A suction pipe screws into the top of a stainless vacuum chamber, and this part gives it a thread and a sealing face. It sits on a tube 231 mm in outside diameter with a 3 mm wall and a 14.2 mm hole, and takes the pipe's M14 x 1.5 end, which reaches 10.5 mm in and seals on a copper ring 18 mm across; the passage should match the pipe's 8 mm bore. Two heaters leave 38 mm along the tube and an aluminium jacket 40 mm across it, and to pass through the cabinet front nothing may rise more than 21 mm above the tube. The joint sees full vacuum, water vapour and about 200 °C, in 200 ovens a year.

The tube's 3 mm wall is too thin for a sealed M14 thread, so the thread gets a boss of its own. It is turned from 304, which welds to the chamber and resists water vapour.

A 14 mm neck, 3 mm long, drops into the tube's hole and centres the boss for welding. The body is 26 mm across. That leaves 6 mm of wall round the thread, a flat top wider than the copper ring, and 6 mm to the heater on each side.

The height of 19 mm adds up from 14 mm of thread, 2.5 mm of run-out for the tap and 2.5 mm of thicker wall below. It stays within the 21 mm that the cabinet front allows. The thread is 3.5 mm deeper than the pipe reaches, so the pipe always tightens on the copper ring and never on the bottom of the hole.

An 8 mm bore runs right through, so the socket doesn't narrow the passage.

The part in OpenSCAD (millimetres):

```openscad
// Riser socket.

$fn = 96;

M14 = [14, 1.5];
RUN_OUT = 2.5;
EDGE = 0.5;
WALL = 3;
RISER_BORE = 8;
SOCKET_D = 26;
BOSS_L = 19;
BOSS_TAP = 14;
NECK_D = 14;

eps = 0.01;

function tap_drill(thread) = thread[0] - thread[1];

module rod(d, z0, z1) {
    translate([0, 0, z0])
        cylinder(d = d, h = z1 - z0);
}

// A blind tapped hole from z = mouth, downward.
module tapped(thread, mouth, depth, run_out = RUN_OUT) {
    rod(thread[0], mouth - depth, mouth + eps);
    rod(tap_drill(thread), mouth - depth - run_out, mouth + eps);
}

// Boss with a chamfered top edge.
module boss() {
    r = SOCKET_D / 2;
    rotate_extrude()
        polygon([
            [0, 0],
            [r, 0],
            [r, BOSS_L - EDGE],
            [r - EDGE, BOSS_L],
            [0, BOSS_L]
        ]);
}

module socket() {
    difference() {
        union() {
            boss();
            rod(NECK_D, -WALL, eps);
        }
        tapped(M14, BOSS_L, BOSS_TAP);
        rod(RISER_BORE, -WALL - eps, BOSS_L + eps);
    }
}

socket();
```
